- Holds a cable socket on the side of a moving carriage, with its axis along the travel.
- Datum: the socket's axis where it crosses the holder's middle.
- Socket: M9 × 0.6 thread, 18 mm long, with a 10 mm flange in front and a ring nut behind, 11 mm across and 2.5 mm thick.
- Carriage side: a flat face with two M2.5 threads, 8.3 and 14.5 mm below the axis.
- A cover closes over the holder; its inside lies 12 mm from the carriage's face.
- The socket is soldered to its cable first, then mounted with the holder.
- The socket's metal shell must be earthed to the carriage through the holder.
- Load: plugging by hand.
- 400 a year.

The cover leaves 12 mm and the ring nut needs 11, so the socket's hole sits 6 mm from the carriage's face. That clears the nut by 0.5 mm. The holder is 11.7 mm deep, which leaves 0.3 mm under the cover.

It is a small block milled from 6061-T6 bar. Anodising would insulate the shell, so it is nickel-plated, and the carriage's own anodising must be masked where the holder seats.

- The hole is 9.1 mm, plain: flange and nut clamp the 7 mm thickness between them, and no fine thread has to be cut.
- The block runs from 6.5 mm above the axis to 18 mm below it, to reach both screws.
- The two screws go in from outside, below the socket, so the holder can be mounted with the wired socket already in it.
- Their heads are sunk 4.7 mm, well clear of the cover. The counterbores are 5.2 mm wide at 6.2 mm pitch and keep 1 mm of metal between them.

The model, in FreeCAD:

```python
"""Socket holder.

The origin lies in the carriage's face, level with the socket's axis and 6 mm from it, at the middle of the holder's thickness.
X runs along the socket's axis, Y away from the carriage and Z up.
"""

import FreeCAD as App
import Part
from FreeCAD import Vector

REAR = Vector(1, 0, 0)
FAR = Vector(0, 1, 0)

M2_5_CLEARANCE, M2_5_COUNTERBORE = 2.9, 5.2
M9_FINE_CLEARANCE = 9.1  # size 0 push-pull panel socket
HOLDER_T, HOLDER_W, HOLDER_Z, HOLDER_SCREW_Z = 7, 11.7, (-18, 6.5), (-14.5, -8.3)  # heights from the socket's axis
SOCKET_Y = 6
SCREW_SINK = 4.7

holder = Part.makeBox(HOLDER_T, HOLDER_W, HOLDER_Z[1] - HOLDER_Z[0],
                      Vector(-HOLDER_T / 2, 0, HOLDER_Z[0]))

# screws
holes = []
for z in HOLDER_SCREW_Z:
    mouth = Vector(0, HOLDER_W, z)
    holes.append(Part.makeCylinder(M2_5_CLEARANCE / 2, HOLDER_W, mouth, -FAR))
    holes.append(Part.makeCylinder(M2_5_COUNTERBORE / 2, SCREW_SINK, mouth, -FAR))

# socket
holes.append(Part.makeCylinder(M9_FINE_CLEARANCE / 2, HOLDER_T,
                               Vector(HOLDER_T / 2, SOCKET_Y, 0), -REAR))

for hole in holes:
    holder = holder.cut(hole)

result = holder.removeSplitter()
Part.show(result)
```
